In the single planetary stage of an impact wrench, the sun drives three planets that roll inside a fixed internal gear and carry the output round. Design that fixed gear.

Requirements, with heights from the floor of its holder:
- Planets: 26 teeth, module 0.6, 20° pressure angle, profile shift -0.4, 6 mm wide from height 0, tips 16.32 mm across, centres 10.8 mm from the axis.
- Holder: die-cast aluminium, bore 43.12 mm, inside a spigot of 46.94 mm outside diameter. The holder's wall may be cut to suit.
- A shoulder in the hammer case, 45.4 mm across inside, closes the space at height 6.2.
- The output torque peaks at 2.2 N m, of which this gear holds 62/72, or 1.9 N m, in both directions and under constant shock.
- It runs in grease, and goes in by hand.
- 100,000 a year.

The centre distance fixes the tooth count: 2 × 10.8 / 0.6 + 26 = 62. The teeth take the planets' shift of -0.4, and their spaces are 0.05 mm wider for backlash. The roots lie at 19.11 mm radius, 0.15 mm beyond the planets' tips.

Teeth, rim and keys are all one outline, 6 mm deep. That suits pressing and sintering, which makes small internal teeth without cutting. The steel is then hardened to 52 HRC against wear.

A press fit in aluminium would loosen as the casting warms, and would strain a thin sintered ring. Instead the 43 mm rim slides in with 0.06 mm of play all round, and six keys, 5 mm wide and reaching to 23.2 mm radius, stop it from turning. Each carries 1.9 / (6 × 0.0224 m) = 14 N, which the aluminium bears easily. They stay inside the spigot.

The rim is 2.4 mm thick behind the teeth. The case leaves 0.2 mm of end play, so nothing clamps the ring.

CAD program (CadQuery, mm):

```python
"""Ring gear. The floor of its holder is at z = 0.5."""

import math
import cadquery as cq

MODULE, SUN, PLANET, SHIFT, BACKLASH = 0.6, 10, 26, 0.4, 0.05
RING = SUN + 2 * PLANET
GEARS, GEAR_WIDE, RING_R, RING_KEYS, RING_KEY = 0.5, 6, 21.5, 6, 5


def polar(r, degrees):
    return r * math.cos(math.radians(degrees)), r * math.sin(math.radians(degrees))


def gear(teeth, shift, thin, root, tip):
    """Involute teeth, 20 degrees, with a tooth on +x."""
    pitch, angle = MODULE * teeth / 2, math.radians(20)
    base, low, high = pitch * math.cos(angle), pitch + MODULE * (shift - root), pitch + MODULE * (shift + tip)
    involute = lambda r: math.sqrt(r * r / base ** 2 - 1) - math.acos(base / r)
    wide = lambda r: math.degrees((MODULE * (math.pi / 2 + 2 * shift * math.tan(angle)) - thin) / 2 / pitch + involute(pitch) - involute(r))
    step = 360 / teeth
    profile = cq.Workplane("XY", origin=(0, 0, GEARS))
    for k in range(teeth):
        rise, fall = ([polar(r, k * step + s * wide(r)) for r in (low, (low + high) / 2, high)] for s in (-1, 1))
        profile = profile.lineTo(*rise[0]) if k else profile.moveTo(*rise[0])
        profile = profile.threePointArc(rise[1], rise[2]).lineTo(*fall[2]).threePointArc(fall[1], fall[0])
    return profile.close().extrude(GEAR_WIDE)


def ring_key(reach=23.2):
    return (
        cq.Workplane("XY", origin=(0, 0, GEARS))
        .center(RING_R - 1, 0)
        .box(reach - RING_R + 1, RING_KEY, GEAR_WIDE, centered=(False, True, False))
        .edges("|Z")
        .fillet(0.5)
    )


result = cq.Workplane("XY", origin=(0, 0, GEARS)).circle(RING_R).extrude(GEAR_WIDE)
for k in range(RING_KEYS):
    result = result.union(ring_key().rotate((0, 0, 0), (0, 0, 1), 360 * k / RING_KEYS))

teeth = gear(RING, -SHIFT, -BACKLASH, root=0.7, tip=1.25)
result = result.cut(teeth.rotate((0, 0, 0), (0, 0, 1), 180 / RING))
```
